Where two links of a white robot arm meet, a ring of countersunk screws lies in a shallow groove. The screws must be hidden, yet a fitter must get at them without parting the links.

- Groove: floor 113 mm across, 14 mm wide, between shoulders of at least 116 mm on both sides.
- The screw heads lie 0.3 mm below the floor.
- Two M3 threads in the floor, opposite each other, in the middle of the groove's width.
- The surface should run on smoothly from link to link; oil and disinfectant are wiped over it.
- No load except its own weight as the arm moves.
- The arm has four such grooves, and 100 arms are built a year. Count the pieces from how you divide the ring.

A closed ring can't pass the 116 mm shoulders, so the band is two equal halves, each with one M3 x 5 countersunk screw in its middle. Four grooves then need eight halves an arm, 800 a year.

Each half is a laser-cut strip of 5052 aluminium, 1.5 mm thick, rolled to a half ring, countersunk, tumbled and painted white. The groove is 1.5 mm deep, and with 0.05 mm of play under it the band stands only that much proud. An M3 button head would miss the smooth surface: it stands 1.65 mm above the band, where a wiping cloth catches and oil collects. So the hole is countersunk at 90° to 6.9 mm, and the screw lies flush. Its head is 1.86 mm deep, more than the strip is thick, and would stop on the thread before it holds the band. The designer of the grooved links is therefore asked to countersink the mouths of the threads in the floor at 90° to 4.5 mm.

It is 13.4 mm wide, which leaves 0.3 mm to each shoulder. Each half spans 179°, not 180°. That leaves gaps of 58 × π / 180 = 1 mm between the ends, so that rolling errors and paint don't keep the second half from seating.

The model, in FreeCAD:

```python
"""Large band. Half of the band that fills the groove. z is the groove's axis: one shoulder is at z = 0, the other at z = -14. The screw is at +x."""

import FreeCAD as App
import Part
from FreeCAD import Vector

BAND_T = 1.5  # seam bands
BRANCH, BAND = 116, 14
GROOVE = BRANCH - 2 * BAND_T
CLEAR = {3: 3.4}
X = Vector(1, 0, 0)
Z = Vector(0, 0, 1)


def ring_section(bore, od, z0, z1):
    """The (r, z) outline of a ring."""
    points = [(bore / 2, z0), (bore / 2, z1), (od / 2, z1), (od / 2, z0), (bore / 2, z0)]
    return Part.Face(Part.makePolygon([Vector(r, 0, z) for r, z in points]))


BAND_ARC, BAND_PLAY, BAND_MARGIN = 179, 0.05, 0.3

section = ring_section(GROOVE + 2 * BAND_PLAY, BRANCH + 2 * BAND_PLAY, BAND_MARGIN - BAND, -BAND_MARGIN)
section.rotate(Vector(0, 0, 0), Z, -BAND_ARC / 2)
band = section.revolve(Vector(0, 0, 0), Z, BAND_ARC)

m = 3
sink, r = 2.3 * m / 2, CLEAR[m] / 2
screw = Part.makeCone(sink, r, sink - r, Vector(BRANCH / 2 + BAND_PLAY, 0, -BAND / 2), -X)
band = band.cut(screw)  # the screw's head reaches through the strip into the thread's mouth

result = band
Part.show(result)
```
